- Soft facing for each of the two jaws that hold a phone in a car; 400,000 a year.
- Datum: the root line of its seat on the jaw's inner face, with length measured toward the jaw's tip.
- The seat is 0.2 mm deep, 23.6 mm wide, and runs from -0.2 to 11.7 mm, with rounded tip corners.
- Within it lies a slot 19.4 mm wide and 1.9 mm deep, measured from the jaw's face. The slot is open at the tip and runs on at least 4.8 mm behind the root.
- The phone is 7 to 12 mm thick. It lies on a flat face 5 mm behind the root and must be kept against it.
- The jaws press with 11 to 16 N. Each pad carries up to 3.75 N by friction.
- No scratches on the phone; -20 to 80 °C.

Friction carries the phone, and with parallel pads friction alone would also have to keep it on its face. So the pad is a wedge: it stands 0.9 mm proud of the jaw at the root and 2.3 mm at the tip, a slope of about 7°, so the phone can't come forward without pushing the jaws apart.

TPU is soft enough not to scratch and wears well. It is injection moulded, and the small shape suits a mould with many cavities.

A keel 1.7 mm deep lies in the jaw's slot, with 0.3 mm of play on each side, and runs on 3.8 mm behind the root. With that play the glue carries the sideways pull: 3.75 N on the two strips of the shallow seat beside the slot, about 38 mm², is 0.1 N/mm², which is little for a glue. If the glue lets go, the slot still catches the keel, and the pad can't slide off sideways. The keel's hidden end also takes the gate mark. Outside the keel the pad is a thin flange, 23.2 mm wide, that lies in the seat. The upper edges are rounded by 0.4 mm.

CAD program (CadQuery, mm):

```python
"""Pad. x runs from the root line to the tip; z = 0 is the floor of the jaw's slot, 1.9 below the jaw's face."""

import math

import cadquery as cq

DRAFT = 1
PLAY = 0.2
ROUND = 0.4
HEIGHT = 31.6
TIP_BOW = 0.8
PAD_LENGTH = 11.5
PAD_HEIGHT = 23.2
PAD_R = 2.5
PAD_ROOT, PAD_TIP, PAD_SEAT = 0.9, 2.3, 0.2
KEEL_LENGTH, KEEL_HEIGHT, RECESS = 3.8, 19, 1.9  # a keel lies in a slot of the jaw, and runs on past the root


def pad_outline():
    """The outline of a pad and its keel, with a bowed tip and round corners."""
    half, keel_half = PAD_HEIGHT / 2, KEEL_HEIGHT / 2
    r = 2 * ROUND

    # the tip corners touch the straight sides at side_x, and the bow at (bow_x, +-bow_y)
    bow_r = (half**2 + TIP_BOW**2) / (2 * TIP_BOW)
    bow_center = PAD_LENGTH - bow_r
    reach = math.sqrt((bow_r - PAD_R) ** 2 - (half - PAD_R) ** 2)
    side_x = bow_center + reach
    bow_x = bow_center + reach * bow_r / (bow_r - PAD_R)
    bow_y = (half - PAD_R) * bow_r / (bow_r - PAD_R)

    return (
        cq.Workplane("XY")
        .moveTo(side_x, half)
        .lineTo(r, half)
        .tangentArcPoint((0, half - r), relative=False)
        .lineTo(0, keel_half + r)
        .tangentArcPoint((-r, keel_half), relative=False)
        .lineTo(r - KEEL_LENGTH, keel_half)
        .tangentArcPoint((-KEEL_LENGTH, keel_half - r), relative=False)
        .lineTo(-KEEL_LENGTH, r - keel_half)
        .tangentArcPoint((r - KEEL_LENGTH, -keel_half), relative=False)
        .lineTo(-r, -keel_half)
        .tangentArcPoint((0, -keel_half - r), relative=False)
        .lineTo(0, r - half)
        .tangentArcPoint((r, -half), relative=False)
        .lineTo(side_x, -half)
        .tangentArcPoint((bow_x, -bow_y), relative=False)
        .threePointArc((PAD_LENGTH, 0), (bow_x, bow_y))
        .tangentArcPoint((side_x, half), relative=False)
        .close()
    )


pad = pad_outline().extrude(RECESS + PAD_TIP + 1, taper=DRAFT)

# the top slopes up from the root to the tip
slope = cq.Plane(
    origin=(0, 0, RECESS + PAD_ROOT),
    xDir=(PAD_LENGTH, 0, PAD_TIP - PAD_ROOT),
    normal=(PAD_ROOT - PAD_TIP, 0, PAD_LENGTH),
)
pad = pad.cut(cq.Workplane(slope).rect(2 * HEIGHT, 2 * HEIGHT).extrude(HEIGHT))
pad = pad.faces(">Z").edges().fillet(ROUND)

# only the keel keeps the full depth
seat = (
    cq.Workplane("XY")
    .rect(HEIGHT, HEIGHT)
    .extrude(RECESS - PAD_SEAT)
    .cut(cq.Workplane("XY").rect(HEIGHT, KEEL_HEIGHT - PLAY).extrude(RECESS - PAD_SEAT))
)

result = pad.cut(seat)
```
